A 0.8 kg pumping element lies in a side pocket of a vacuum box and must stay put in any position of the pump. Two of these hold it, each pressing one cathode plate's edge outward against fixed stops. Measure x from the box's axis and z from the pocket's middle plane: the plate's edge is at x = 78, z = 26 to 28, and the pocket's wall at z = 30. An M5 stud at z = 40 points inward from the box wall, from x = 61 to 43, and takes nuts on both sides of the piece. Anode tubes at 7 kV begin at x = 80 and reach z = 18; keep 5 mm from them. It is fitted through a 104 mm neck and baked at 250 °C. 1,200 a year.

The bracket has to step from the stud, outside the pocket's opening, to a plate edge just under the pocket's wall. A strip of 304L, 24 × 1.5 mm, does this with two bends: a foot on the stud, a web at z = 23 that passes under the wall, and a toe turned up to z = 29.5. The toe is flat where it meets the plate and stays 0.5 mm off the wall. The web's bend clears the anode tubes by 6 mm.

It is laser-cut and formed over a mandrel with 2 mm inside radii. The nut behind the foot is set a little short, so the front nut springs the strip: 0.05 mm gives roughly 100 N, against 4 N of weight. In baking the titanium grows 0.15 mm less than the steel, so the clamp goes slack by about 0.1 mm while hot, but the element can't escape.

CAD program (CadQuery, mm):

```python
"""Element bracket. x is the brief's x, but y here is the brief's z; z here runs across the strip's width."""

import cadquery as cq

CLEAR = {3: 3.4, 4: 4.5, 5: 5.5, 6: 6.6}
WALL = 3
POCKET_H = 66
YOKE_TIP = 171
MAGNET_W = 100
CAGE_W = MAGNET_W + 2
ANODE_X = YOKE_TIP - CAGE_W / 2
CATHODE_W = 82
CATHODE_X = -1
BRACKET_T, BRACKET_R = 1.5, 2
BRACKET_W = 24
CATHODE_FRONT = ANODE_X + CATHODE_X - CATHODE_W / 2
FOOT_X, FOOT_TOP, WEB_Z, STUD_Z = 51.5, 45, 23, 40
TOE_X, TOE_Z = CATHODE_FRONT - BRACKET_T, POCKET_H / 2 - WALL - 0.5

# The strip's outline in x and y, its width centred on z = 0
bracket = (
    cq.Workplane("XY")
    .polyline([
        (FOOT_X, FOOT_TOP),
        (FOOT_X, WEB_Z - BRACKET_T / 2),
        (CATHODE_FRONT, WEB_Z - BRACKET_T / 2),
        (CATHODE_FRONT, TOE_Z),
        (TOE_X, TOE_Z),
        (TOE_X, WEB_Z + BRACKET_T / 2),
        (FOOT_X + BRACKET_T, WEB_Z + BRACKET_T / 2),
        (FOOT_X + BRACKET_T, FOOT_TOP),
    ])
    .close()
    .extrude(BRACKET_W / 2, both=True)
)

# Inside, then outside of the two bends
bracket = bracket.edges("|Z").edges(">>Y[1]").fillet(BRACKET_R)
bracket = bracket.edges("|Z").edges("<Y").fillet(BRACKET_R + BRACKET_T)

stud_hole = (
    cq.Workplane("YZ", origin=(FOOT_X, STUD_Z, 0))
    .circle(CLEAR[5] / 2)
    .extrude(BRACKET_T)
)

result = bracket.cut(stud_hole)
```
